Four lines run side by side along a moving robot arm, and this holder keeps them apart. One M6 screw fixes it upright on a flat pad at least 22 mm wide. The lines pass square to the screw, 14 mm in front of its axis. Their centres are 7, 17, 27 and 38 mm above the pad, and their diameters 9, 7, 8 and 10 mm. A fitter must be able to put in or take out one line without unplugging it. Rubber-lined clips on each side of the robot's elbow and wrist take the pull. Three go into each robot, 900 a year.

Each line gets a hole 0.2 mm larger than itself, with a throat open to the front that is 1.5 mm narrower than the line. The line is pushed through and stays in, and its neighbours are not disturbed.

Acetal is smooth against moving cable jackets, and as a flat profile the comb can be milled from 15 mm sheet without a mould; the narrowest throat, 5.5 mm, lets a 5 mm cutter in. A laser would melt and taper the thin webs at this thickness, and acetal gives off formaldehyde when it burns. The outline is 46 × 29 mm. That leaves about 2 mm between neighbouring holes and about 4 mm between the largest hole and the screw's.

The screw runs the full 46 mm height, and plastic would creep under its head. I drill that hole 9.2 mm wide, so that a 9 mm steel spacer can stand in it and take the clamping force. The spacer needs a 13 mm flange on top, 46 mm above the pad, to hold the comb down: the screw's 10 mm head alone would hardly overlap the hole. Tumbling takes the sharp edges off the throats.

The model, in FreeCAD:

```python
"""Cable comb, drawn lying on its side: the pad is at y = 0, the screw runs along Y at x = 0 and mid-thickness, and the throats open toward +X."""

import FreeCAD as App
import Part
from FreeCAD import Vector

RIGHT = Vector(0, -1, 0)
HARNESS = [(9, -16), (7, -6), (8, 4), (10, 15)]
COMB_LENGTH, COMB_T, COMB_REACH = 46, 15, 14  # height along the screw, thickness, and distance from the screw's axis to the lines' centres
SLEEVE_D = 9


def oblong(x0, x1, y0, y1, r, height):
    block = Part.makeBox(x1 - x0, y1 - y0, height, Vector(x0, y0, 0))
    upright = [e for e in block.Edges if e.BoundBox.ZLength > height / 2]
    return block.makeFillet(r, upright)


COMB_HOLE = Part.makeCylinder((SLEEVE_D + 0.2) / 2, COMB_LENGTH + 2, Vector(0, COMB_LENGTH + 1, COMB_T / 2), RIGHT)


def cable_comb_blank():
    """Each cable is pushed through a throat into its hole."""
    comb = oblong(-8, COMB_REACH + 7, 0, COMB_LENGTH, 1, COMB_T)
    for d, lane in HARNESS:
        y = COMB_LENGTH / 2 + lane
        throat = d - 1.5
        comb = comb.cut(Part.makeCylinder(d / 2 + 0.1, COMB_T + 2, Vector(COMB_REACH, y, -1)))
        comb = comb.cut(Part.makeBox(10, throat, COMB_T + 2, Vector(COMB_REACH, y - throat / 2, -1)))
    return comb


casting = cable_comb_blank()

result = casting.cut(COMB_HOLE).removeSplitter()
Part.show(result)
```
